- A monitor in a fuse switch compares the voltage at both ends of each of three fuses. This part picks it up from one grip lug: up to 690 V, a few milliamps.
- Yearly need: 120,000.
- Datum: lug's middle, Y up; Z forward from the busbars.
- Lug head: at least 20 mm wide and 2.5 to 4 mm thick, with its front at Z 108 to 109. It slides in from above and must be pressed with about 5 N.
- Carrier: a seat at Z 126, 12.4 mm wide, from Y −11.2 to −8.2, then an opening up to Y 13, at least 12.6 mm wide. Ribs of a window hold the part down from the front at Z 126.5.
- A carrier rib, 4.4 mm wide on X 0, stands in this opening from Y −4.3 up. It runs from Z 109.2, just in front of the lug, to Z 126, where it backs the part. Above Y 1.2 it rises to Z 127.
- A 22 AWG lead is soldered to the part's back at Y −4, beside the rib, where the carrier is open.

The carrier's rib stands exactly where a simple spring tongue would go. The tap is therefore a fork: two prongs, each 3.4 mm wide, pass the 4.4 mm rib through a gap of 5.2 mm. They leave the flat foot, turn back at Y 12 and press on the lug's head from the front.

The part of each prong that comes back slopes down toward the lug, so a head sliding in from above lifts it instead of catching. The long way round also makes the prong soft enough to follow heads of different height.

With 2.5 N on each prong, the bend 12 mm from the lug sees 2.5 x 12 / 0.14 = 210 MPa. Higher heads press harder, and spring-hard phosphor bronze has room for that. It also conducts and solders well, and the tin helps the lead's joint.

The strip is 0.5 mm thick and 12 mm wide. A progressive die slots and bends it, further open toward the lug than it sits, which gives the contact force.

The model, in build123d:

```python
"""Voltage tap."""

from build123d import *

DRAFT = 0.5
BLADE_Z = 38
LUG_H = 10
LUG_Z = BLADE_Z + 60
TRAY_Z = 127
CLIP_T = 0.5
CLIP_H = 16
CLIP_Z = TRAY_Z - 1
TAP_W = 12
TAP_Y = (-11, 12)
FORK_W = 5.2
FORK_Y = 1
CUT = Mode.SUBTRACT


def span(x0, x1, y0, y1, mode=Mode.ADD):
    """A rectangle between its edges."""
    with Locations(((x0 + x1) / 2, (y0 + y1) / 2)):
        Rectangle(abs(x1 - x0), abs(y1 - y0), mode=mode)


def prism(outline, z0, z1, mode=Mode.ADD, draft=DRAFT):
    """Extrudes an outline from z0 to z1, narrowing by the draft."""
    with BuildPart() as feature:
        extrude(outline, abs(z1 - z0), taper=draft)
    add((feature.part if z1 > z0 else feature.part.mirror(Plane.XY)).translate((0, 0, z0)), mode=mode)


def pad(x0, x1, y0, y1, z0, z1, mode=Mode.ADD, draft=DRAFT):
    """A rectangular rib or pocket."""
    with BuildSketch() as outline:
        span(x0, x1, y0, y1)
    prism(outline.sketch, z0, z1, mode, draft)


def strip(plane, path, t, radius, width):
    """Bent strip along a centre line, with an inner bend radius."""
    with BuildPart() as feature:
        with BuildSketch(plane):
            with BuildLine():
                FilletPolyline(*path, radius=radius + t / 2)
            trace(line_width=t)
        extrude(amount=width / 2, both=True)
    add(feature.part)


TAP_PATH = [*[(y, CLIP_Z + CLIP_T / 2) for y in TAP_Y], (TAP_Y[1], 114), *[(y, LUG_Z + LUG_H + CLIP_T / 2) for y in (3.5, -3)]]

with BuildPart() as tap:
    strip(Plane.YZ, TAP_PATH, CLIP_T, 2 * CLIP_T, TAP_W)
    pad(-FORK_W / 2, FORK_W / 2, FORK_Y, CLIP_H, LUG_Z, TRAY_Z, CUT, 0)
    pad(-FORK_W / 2, FORK_W / 2, TAP_Y[0], FORK_Y, LUG_Z, CLIP_Z - 1, CUT, 0)

result = tap.part
```
